A cross rod lies on top of a kit car's side frame, its end flush with the frame's outer side. We need a piece that ties the two together from outside, pushed on and pulled off by a child's hand.

Datum: the joint line between rod and frame, on that outer side. The rod has a 7.8 mm end hole, 7.2 mm deep, 5 mm above the line. An upright 7.8 mm hole crosses it 5 mm in, and opens its top and bottom. The frame has a 7.8 mm hole right through its 10 mm thickness, 5 mm below it; at the car's nose a lengthwise hole opens one side of that. Both have 0.3 mm lead-ins. The set also wants one 7.8 mm hole of a further piece, 10 mm thick, to plug on from outside, level with the joint line.

A wheel turns 11.5 mm out from the side, its top level with the joint line, and its end play lets it come 0.2 mm nearer. If the car is lifted by its upper works, each side carries 1.9 N upward. Four per car, 120,000 a year.

Two holes 10 mm apart and a third piece outside call for two studs on one face of a thin plate and one between them on the other.

The plate is 1.0 mm thick, 9.6 mm wide and 19.6 mm long with round ends. With the outer stud's 6 mm it stands 7.0 mm out from the frame, 4.5 mm short of the wheel. On a 1.6 mm plate, a 10 mm piece plugged on beside the wheel would reach 11.6 mm and foul the tyre by 0.1 mm, or 0.3 mm with the wheel's end play. On this one it ends at 11.0 mm, 0.3 mm clear at worst. The lift bends the plate with at most 1.9 × 6.5 = 12 N mm, or 8 MPa, which acetal bears easily. Pulling the link off by its outer stud bends it harder: up to 35 N on each inner stud, 5 mm from the middle, makes 175 N mm. A bare plate would yield, at 109 MPa, but the outer tube stiffens it there. With only the lowest 2 mm of the tube's walls counted, the section has 4.9 mm³ and bears 36 MPa; acetal yields at about 65 MPa.

Each stud is a tube with a 5.4 mm bore, 7.88 mm across one way and 7.76 mm the other. It is 0.08 mm over the hole on its wide way only, so the tube bends oval instead of stretching the hole. The two inner studs have their wide ways a quarter turn apart: the rod's grips sideways and the frame's up and down, where no crossing hole opens the walls. Upside down, the rod's stud finds its walls cut away from 1.1 mm in and grips less, so an arrow on the plate's outer face points up to the rod. It is sunk 0.2 mm, to let a further piece sit flat, and starts 5.4 mm above the joint line, where a 10 mm wide piece leaves it in sight. I choose acetal because the tubes must spring back each time the car is rebuilt. Each stud goes on and off with 10 to 35 N, so the two inner ones take 20 to 70 N together. Whether a child can pull that by the outer stud is still to be tried on the tightest mouldings. The 1.9 N lift acts across the studs and doesn't pull them out.

The model, in CadQuery:

```python
"""Link. Two studs on one side, one between them on the other. The origin lies on the joint line; X points up and Z out from the frame."""

import cadquery as cq

PITCH = 10  # hole spacing, and the section of every rod
HOLE = 7.8
GRIP = 0.08  # interference of pegs, studs and hubs; each yields to it, and goes on and off with 10 to 35 N
PEG = HOLE + GRIP
PEG_BORE = 5.4
STUD_REACH, STUD_OVAL = 6, 0.12  # a stud is this much narrower one way, so that its tube bends in the hole
LINK_PLATE = 1  # thin, so that a piece on the outer stud clears the wheel
LINK_WIDTH = 9.6
ARROW_SINK = 0.2


def row(count):
    """Hole centres of a row, about its middle."""
    return [(k - (count - 1) / 2) * PITCH for k in range(count)]


def turned(*outline):
    """A body of revolution about Z from (radius, height) corners."""
    return cq.Workplane("XZ").polyline(outline).close().revolve(360, (0, 0, 0), (0, 1, 0))


def stud(reach=STUD_REACH):
    """A hollow peg that stands on z = 0 and grips along Y."""
    r, bore = PEG / 2, PEG_BORE / 2
    return (
        cq.Workplane("XY", origin=(0, 0, -0.4))
        .ellipse(r, r - STUD_OVAL / 2, rotation_angle=90)
        .extrude(reach + 0.4)
        .intersect(turned((0, -0.4), (r + 1, -0.4), (r + 1, reach - 1.4), (r - 0.4, reach), (bore + 0.07, reach), (bore, 0), (0, 0)))
    )


# an arrow points up to the rod, clear of a piece on the outer stud
arrow = (
    cq.Workplane("XY", origin=(0, 0, LINK_PLATE))
    .polyline([(5.4, -0.5), (7, -0.5), (7, -1.7), (8.8, 0), (7, 1.7), (7, 0.5), (5.4, 0.5)])
    .close()
    .extrude(-ARROW_SINK)
)

part = (
    cq.Workplane("XY")
    .slot2D(PITCH + LINK_WIDTH, LINK_WIDTH)
    .extrude(LINK_PLATE, taper=1)
    .cut(arrow)
    .union(stud().translate((0, 0, LINK_PLATE)))
)
for x, spin in zip(row(2), (90, 0)):
    part = part.union(
        stud()
        .rotate((0, 0, 0), (0, 0, 1), spin)
        .rotate((0, 0, 0), (1, 0, 0), 180)
        .translate((x, 0, 0))
    )

result = part
```
